- Closes the front chamber of a flameproof robot hull and carries the water monitor's stand.
- Datum: the monitor's vertical axis, y to the rear. The opening spans x ±228 and y −202 to +70.
- Round it lies a ground steel frame, 24.6 mm thick, with at least 35 mm of land on every side. It may be drilled blind.
- Inner explosion: 6.5 bar. IEC 60079-1 wants 12.5 mm of unbroken joint inside any seal, and at least five full turns on threaded entries.
- Stand: a foot of 230 × 124 mm, centred on the axis, with eight M6 screws at x ±100, y ±30 and ±50. The jet pushes with 1.6 kN, 316 mm above the lid.
- Five M20 × 1.5 cable glands at (0, −130), (±72, −110) and (±190, −130); one 22 mm threaded connector, pitch 1.5, at (−190, 30).
- Wet, dusty mine air. 60 a year.

Pressure inside the seal lifts the lid with 488 × 304 × 0.65 = 96 kN. Sixteen M10 screws share it, 6 kN each.

The lid is laser-cut from S355 plate and ground to 14.6 mm. Between the screw rows it spans 322 mm, where bending reaches about 0.52 × 0.65 × 322² / 14.6² = 165 MPa, under half the yield. That thickness also gives the glands more than nine turns.

The joint is 34 mm wide. An O-ring groove, 4.15 mm wide and 2.35 deep, runs 16 mm outside the opening, so 13.9 mm of metal lies unbroken within it while the lid lies centred. Its 11 mm holes let it shift 0.5 mm on the M10 screws, and one side then keeps 13.4 mm. With the groove at 15 mm that side would keep 12.4 mm, 0.1 mm too little. Between groove and screw holes stands 1.4 mm of metal. The screws stand outside the seal, and their holes do not interrupt the flame path.

The stand's threads are blind, 8 mm deep, because a through hole would open the chamber. The jet loads the worst of them with about 1.3 kN.

The model, in build123d:

```python
"""Front lid. Its underside lies on z = 0, and the monitor's axis stands at x = 0, y = -360."""

import math
from build123d import *

COARSE = {3: 0.5, 4: 0.7, 5: 0.8, 6: 1, 8: 1.25, 10: 1.5, 12: 1.75, 14: 2, 16: 2, 20: 2.5}
CLEAR = {3: 3.4, 4: 4.5, 5: 5.5, 6: 6.6, 8: 9, 10: 11, 12: 13.5, 16: 18}
GROOVE_W = 4.15
GROOVE_DEEP = 2.35
SKIM = 0.4  # ground off the flame paths
HATCH_HALF, FLAME_PATH, LID_SCREW_OUT, LID_SEAL_OUT = 228, {8: 32, 10: 34}, {8: 24, 10: 25}, 16  # by screw size; IEC 60079-1 wants 12.5 of unbroken joint inside the seal, also with the lid shifted 0.5 on its screws
HATCHES = {"Front lid": (-HATCH_HALF, HATCH_HALF, -562, -290), "Battery lid": (-HATCH_HALF, HATCH_HALF, -220, 20), "Motor lid": (-HATCH_HALF, HATCH_HALF, 90, 512),
           "Service lid": (80, 200, 135, 425)}  # from and to x, from and to y
LIDS = {"Front lid": (15, 10, 5, 3), "Battery lid": (15, 10, 5, 3), "Motor lid": (20, 10, 5, 5), "Service lid": (12, 8, 2, 4)}  # plate, screw size, screw spaces across and along
LID_T = {name: plate - SKIM for name, (plate, *_) in LIDS.items()}
GLAND_D = 20
LID_GLANDS = {"Front lid": [(-190, -490), (-72, -470), (0, -490), (72, -470), (190, -490)], "Motor lid": [(-130, 150), (-95, 200), (-130, 245)]}
DECK_PLUG = (-190, -330)
DECK_PLUG_D = 22
STAND_SCREWS = [(s * 100, y) for s in (-1, 1) for y in (-50, -30, 30, 50)]
SLEW_Y = -360
Z = Vector(0, 0, 1)
CUT, THROUGH = Mode.SUBTRACT, 1500


def half_section(*corners):
    """The sketch of a round piece: corners are (diameter, z) or (diameter, z, chamfer)."""
    at = [Vector(c[0] / 2, 0, c[1]) for c in corners]
    points = []
    for k, corner in enumerate(corners):
        ends = (at[k - 1], at[(k + 1) % len(at)])
        points += [at[k] + (end - at[k]).normalized() * corner[2] for end in ends] if len(corner) > 2 else [at[k]]
    return Face(Wire.make_polygon(points))


def outline(points, radius=0, plane=Plane.XY):
    with BuildSketch(plane) as sketch:
        with BuildLine():
            Polyline(*points, close=True)
        make_face()
        if radius:
            fillet(sketch.vertices(), radius)
    return sketch.sketch


def holes(d, places, plane=Plane.XY, depth=None):
    with Locations(*[plane.location * Pos(*p) for p in places]):
        Hole(d / 2, depth or THROUGH)


def tapped(d, depth, places, plane):
    """Blind threads below the plane, with the tap drill's run-on and point."""
    core, drilled = round(d - COARSE[d], 1), depth + 2 * COARSE[d]
    point = drilled + core / 2 * math.tan(math.radians(20))
    cutter = Solid.revolve(half_section((0, 0), (d, 0), (d, -depth), (core, -depth), (core, -drilled), (0, -point)), 360, Axis.Z)
    with Locations(*[plane.location * Pos(*p) for p in places]):
        add(cutter, mode=CUT)


def hatch(name, out=0, radius=None):
    x0, x1, y0, y1 = HATCHES[name]
    return outline([(x0 - out, y0 - out), (x1 + out, y0 - out), (x1 + out, y1 + out), (x0 - out, y1 + out)], radius or 10 + out)


def lid_screws(name):
    _, d, across, along = LIDS[name]
    x0, x1, y0, y1 = (edge + s * LID_SCREW_OUT[d] for edge, s in zip(HATCHES[name], (-1, 1, -1, 1)))
    return [(x0 + (x1 - x0) * i / across, y0 + (y1 - y0) * j / along) for i in range(across + 1) for j in range(along + 1) if i in (0, across) or j in (0, along)]


def seal_line(name, grow=0):
    return hatch(name, LID_SEAL_OUT + grow)


def lid(name):
    d = LIDS[name][1]
    with BuildPart() as plate:
        extrude(hatch(name, FLAME_PATH[d], FLAME_PATH[d] - LID_SCREW_OUT[d]), LID_T[name], dir=Z)
        extrude(seal_line(name, GROOVE_W / 2) - seal_line(name, -GROOVE_W / 2), GROOVE_DEEP, dir=Z, mode=CUT)
        holes(CLEAR[d], lid_screws(name))
    return plate.part


with BuildPart() as plate:
    add(lid("Front lid"))
    holes(GLAND_D, LID_GLANDS["Front lid"])
    holes(DECK_PLUG_D, [DECK_PLUG])
    tapped(6, 8, [(x, SLEW_Y + y) for x, y in STAND_SCREWS], Plane.XY.offset(LID_T["Front lid"]))

result = plate.part
```
